A fan must pull air evenly through a finned condenser. The part wanted carries the fan and closes the space between the two.

All sizes run from the fan's axis, and forward from the rear face of the condenser's end plates.
- End plates: M4 nuts at x ±89, z -105.5 and +107.5. Their rear flanges run from x ±80 to ±96 and from z -119.5 to +137.5, and close the sides over that height. Below them the end plates stop 2.4 mm forward of the datum.
- Fins: x ±80, z ±137.5, from 25.8 to 102 forward. A front frame stands 106 forward.
- Fan: 180 square, 174 bore, M4 threads at ±76 in both directions, on its front face; 1.8 kg with its guard.
- A deck lies at z +143; refrigerant lines begin at x +104.
- Cables cross the rear, tied at x -61 and +59, z +117.5, on mounts for 4.8 holes.

About 490 m³/h of warm air. 1,500 a year.

Air that slips round the fins does no cooling, so this part must close top and bottom as well as hold the fan. One piece of 1.21 mm galvanised steel does it, laser cut and bent twice.

The rear plate is 192 mm wide and screws to the four nuts, which also closes the joint with the side flanges. Below these flanges a slot of 18 x 2.4 mm stays open at each side, together 0.2% of the fins' face. From its top and bottom edges, flanges run forward along the fins and stop 0.5 mm short of the frame. They are 159 mm wide, half a millimetre short of the fins' ends at each side.

The plate stays 26 mm behind the fins, which lets air from the corners turn towards the fan. Its 174 mm opening matches the fan's bore, so its own edge stays out of the stream. The end plates' flanges don't: at mid-height they reach 7 mm into the opening from each side, and cover 3% of it. Four 5 mm holes take the fan's screws from the front, before the part goes on. Two 4.8 mm holes hold the cable mounts.

CAD program (build123d, mm):

```python
"""Shroud.

The origin lies on the bench, under the middle of the cabinet's front; y runs to the rear and z up.
The fan's axis is at x -4, z 187.5, and the rear face of the condenser's end plates at y 134.
"""

import math
from build123d import *

X, Y, Z = Vector(1, 0, 0), Vector(0, 1, 0), Vector(0, 0, 1)
SIDES = (-1, 1)
T, PLATE = 1.21, 1.9  # 18 and 14 gauge steel; each bends with an inside radius of its thickness
FOOT_H = 25
FRONT = 28  # depth of bezel and grille; the back of the front frame
FLOOR = FOOT_H + PLATE
DECK = 332  # top of the deck
CLEAR = 5
TUBE_PITCH = 22
ROWS = 4
LEVELS = 12
ROW_PITCH = TUBE_PITCH * math.cos(math.radians(30))
FIN_T = 0.15
FIN_PITCH = 2
FINS = 81
COIL_W, COIL_H = (FINS - 1) * FIN_PITCH + FIN_T, (LEVELS + 0.5) * TUBE_PITCH
COIL_MID, COIL_Y, COIL_Z, SHROUD_Y, SHROUD_HALF = -4, 32, 50, 134, 96
TUBES = [(COIL_Y + (row + 0.5) * ROW_PITCH, COIL_Z + COIL_H - (level + 1 - row % 2 / 2) * TUBE_PITCH)
         for level in range(LEVELS) for row in range(ROWS)[::1 if level % 2 else -1]]  # as the refrigerant meets them
FAN_BORE = 174
FAN_PITCH = 152
FAN_AT = Vector(COIL_MID, SHROUD_Y + T, COIL_Z + COIL_H / 2)
LINE_X = 104
EVAP_PORTS = (42, 172)
FOAM = 6
LIQUID_Z = TUBES[-1][1]
EVAP_AT = Vector(-6, 484, LIQUID_Z + EVAP_PORTS[1] / 2)
POST_X = EVAP_AT.X - FOAM
PIPE_CLIP_H = 5.2
BRACKET_X = LINE_X - PIPE_CLIP_H
WALL_Y = 311
TIE_HOLE = 4.8
TRUNK_X = -98  # the mains wires run under the deck on the left, the signals on the right


def at(point, way, across=None):
    """A place at point whose z axis points along way."""
    return Plane(origin=point, x_dir=across, z_dir=way).location


COIL_REAR = {s: [at((COIL_MID + s * (SHROUD_HALF - 7), SHROUD_Y + T, z), Y) for z in (82, 295)] for s in SIDES}
FAN_SEATS = [at(FAN_AT + (s * FAN_PITCH / 2, -T, k * FAN_PITCH / 2), -Y) for s in SIDES for k in SIDES]
TIES = {"Base": {"drier": at((82, 255, FLOOR), Z, Y), "right lamp": at((82, 170, FLOOR), Z, Y), "left lamp": at((-25, 150, FLOOR), Z, X)},
        "Front frame": {"frame left": at((-65, FRONT, 362), Y, X), "frame right": at((70, FRONT, 362), Y, X)},
        "Post": {"post": at((POST_X - PLATE, 500, 288), -X, Z)},
        "Valve bracket": {"bracket": at((BRACKET_X - PLATE, 298, 120), -X, Z)},
        "Shroud": {"shroud left": at((-65, SHROUD_Y + T, 305), Y, X), "shroud right": at((55, SHROUD_Y + T, 305), Y, X)},
        "Splash wall": {"wall": at((-85, WALL_Y + T / 2, 388), Y, Z)},
        "Deck": {"terminals": at((-44, 492, DECK), Z, X), "supply": at((20, 526, DECK), Z, X), "12 V rear": at((108, 490, DECK), Z, Y),
                 "12 V front": at((60, 402, DECK), Z, X), "plugs": at((36, 350, DECK), Z, X),
                 "trunk rear": at((TRUNK_X, 420, DECK - T), -Z, Y), "trunk middle": at((TRUNK_X, 336, DECK - T), -Z, Y)}}


def slab(x, y, z, mode=Mode.ADD):
    """A block between two values on each axis."""
    with Locations((sum(x) / 2, sum(y) / 2, sum(z) / 2)):
        Box(abs(x[1] - x[0]), abs(y[1] - y[0]), abs(z[1] - z[0]), mode=mode)


def pierce(seats, d=CLEAR, reach=5):
    with Locations(*seats):
        Cylinder(d / 2, 2 * reach, mode=Mode.SUBTRACT)


def tie_holes(sheet):
    pierce(TIES[sheet].values(), TIE_HOLE)


def flange(corner, inward, way, width, height, t=T, ears=0):
    """A square bend and its leg. corner: the middle of the sharp outside edge; ears widen the leg past the bend."""
    section = Plane(origin=corner, x_dir=inward, z_dir=inward.cross(way))
    with BuildPart() as fold:
        with BuildSketch(section):
            with Locations((2 * t, 2 * t)):
                Circle(2 * t)
                Circle(t, mode=Mode.SUBTRACT)
            Rectangle(2 * t, 2 * t, align=Align.MIN, mode=Mode.INTERSECT)
        extrude(amount=width / 2, both=True)
        with Locations(section.location * Pos(t / 2, height / 2 + t)):
            Box(t, height - 2 * t, width + 2 * ears)
    return fold.part


y = SHROUD_Y + T
with BuildPart() as shroud:
    slab((COIL_MID - SHROUD_HALF, COIL_MID + SHROUD_HALF), (SHROUD_Y, y), (COIL_Z + T, COIL_Z + COIL_H - T))
    for z, inward in ((COIL_Z - T, Z), (COIL_Z + COIL_H + T, -Z)):
        add(flange((COIL_MID, y, z), inward, -Y, COIL_W - 1, y - FRONT - 0.5))
    pierce(FAN_SEATS + COIL_REAR[-1] + COIL_REAR[1])
    pierce([at(FAN_AT, Y)], FAN_BORE)
    tie_holes("Shroud")

result = shroud.part
```
